Two steel plates form the base of a delivery robot, and four pillars keep them apart near the corners.

- Clear distance between the plates: 134 mm. The lower is 5 mm thick, the upper 4 mm; both have 9 mm holes on the pillar's axis.
- On two of the pillars, a tube 20 mm outside and 5 mm thick stands on the upper plate. The M8 bolt through it reaches 10 mm below that plate. The other two take an M8 screw that reaches 12 mm below it.
- From below, an M8 screw reaches 11 mm above the lower plate.
- Each pillar sees up to 350 N along its axis, push or pull, when someone leans on the robot's top.
- All four should be alike and fit either way up. Yearly need: 8,000.

The job is a fixed distance with a thread at each end. A solid 20 mm bar of 6061-T6 does both without nuts or inserts: it is faced to 134 mm and tapped M8 at each end.

The diameter matches the tube above, so the bolt's clamping force passes straight through the plate into the bar. It leaves 6 mm of metal round the thread. The section there is 264 mm², so 350 N is only 1.3 MPa; seat and thread set the size, not strength.

The threads are 16 mm deep. The longest screw enters 12 mm and cannot bottom, and the shortest grip, 10 mm, is still 1.25 diameters in aluminium. The drill goes 21 mm deep to give the tap room. Both ends are the same, with 0.5 mm chamfers, so a pillar cannot be fitted wrongly.

The part in CadQuery (millimetres):

```python
"""Standoff."""

import math
import cadquery as cq

EDGE = 0.5  # lead-in chamfer of machined pieces
TAP_DRILL = {3: 2.5, 4: 3.3, 5: 4.2, 6: 5, 8: 6.8}
POINT = 140  # degrees, a carbide drill's point
CHASSIS_Z = 100
CHASSIS_T = 5
CHASSIS_TOP = CHASSIS_Z + CHASSIS_T
DECK_Z = 239
PILLAR_L, TAPPED, DRILLED = DECK_Z - CHASSIS_TOP, 16, 21  # rods, standoffs and their end holes
POST_D = 20


def tan(degrees):
    return math.tan(math.radians(degrees))


def end_holes(thread, low, high, tapped=TAPPED):
    """The tapped holes in both ends of a bar."""
    drill_r = TAP_DRILL[thread] / 2
    hole = (
        cq.Workplane("XZ")
        .polyline([
            (0, 0),
            (thread / 2, 0),
            (thread / 2, tapped),
            (drill_r, tapped),
            (drill_r, DRILLED),
            (0, DRILLED + drill_r * tan(90 - POINT / 2)),
        ])
        .close()
        .revolve(360, (0, 0), (0, 1))
    )
    top = hole.rotate((0, 0, 0), (1, 0, 0), 180).translate((0, 0, high))
    return hole.translate((0, 0, low)).union(top)


d = POST_D
thread = 8
length = PILLAR_L
tapped = TAPPED

rod = (
    cq.Workplane("XY")
    .circle(d / 2)
    .extrude(length)
    .faces("|Z")
    .edges()
    .chamfer(EDGE)
    .cut(end_holes(thread, 0, length, tapped))
)

result = rod
```
